Rain that runs down the side panel of an outdoor charger must not creep in under its foot, a folded flange 149 mm long that reaches 22 mm inward from the panel's face and is bolted to a flat steel plate. The flange keeps its full length to 6 mm behind the face, then tapers to 131 mm at its inner edge. Spacers 10 mm across and 2 mm high hold the flange off the plate round its two screws, 45 mm either side of the middle and 14 mm behind the face; at each end a post stands 76 mm from the middle, with a foam seal 2 mm thick against it that reaches 6 mm behind the face. The joint has to reach IP54 at -25 to +40 °C, and 3,000 are needed a year.

The gap is flat and held at 2 mm by the spacers, so a flat gasket fills it. I cut it on a steel-rule die from 3 mm closed-cell EPDM sponge, which soaks up no water. Squeezed from 3 to 2 mm, it gives up a third of its height.

It is a plain rectangle of 149 x 22 mm, as deep as the flange and as long as its longest part. At the two inner corners a triangle of 9 x 16 mm lies outside the flange's taper and isn't squeezed; that does no harm, as the gasket meets the end seals in the first 6 mm, where the flange has its full length. Its ends stop 1.5 mm from the posts, so they press 0.5 mm into the 2 mm seals there and close the corners.

Two 10 mm holes fit round the spacers. The screws then clamp on metal, and tightening them harder can't crush the sponge.

The model, in CadQuery:

```python
"""Fascia gasket."""

import cadquery as cq

POST_X = 76
FOOT_FLANGE = 22
FOOT_SCREW_IN = 14
FOOT_SCREW_PITCH = 90
GASKET_T = 3
FOOT_END = 1.5
FOOT_SPACER_D = 10


def pair(pitch, y=0):
    return [(-pitch / 2, y), (pitch / 2, y)]


seen = 2 * POST_X

gasket = (
    cq.Workplane("XY")
    .center(0, FOOT_FLANGE / 2)
    .rect(seen - 2 * FOOT_END, FOOT_FLANGE)
    .extrude(GASKET_T)
    .cut(
        cq.Workplane("XY")
        .pushPoints(pair(FOOT_SCREW_PITCH, FOOT_SCREW_IN))
        .circle(FOOT_SPACER_D / 2)
        .extrude(GASKET_T)
    )
)

result = gasket
```
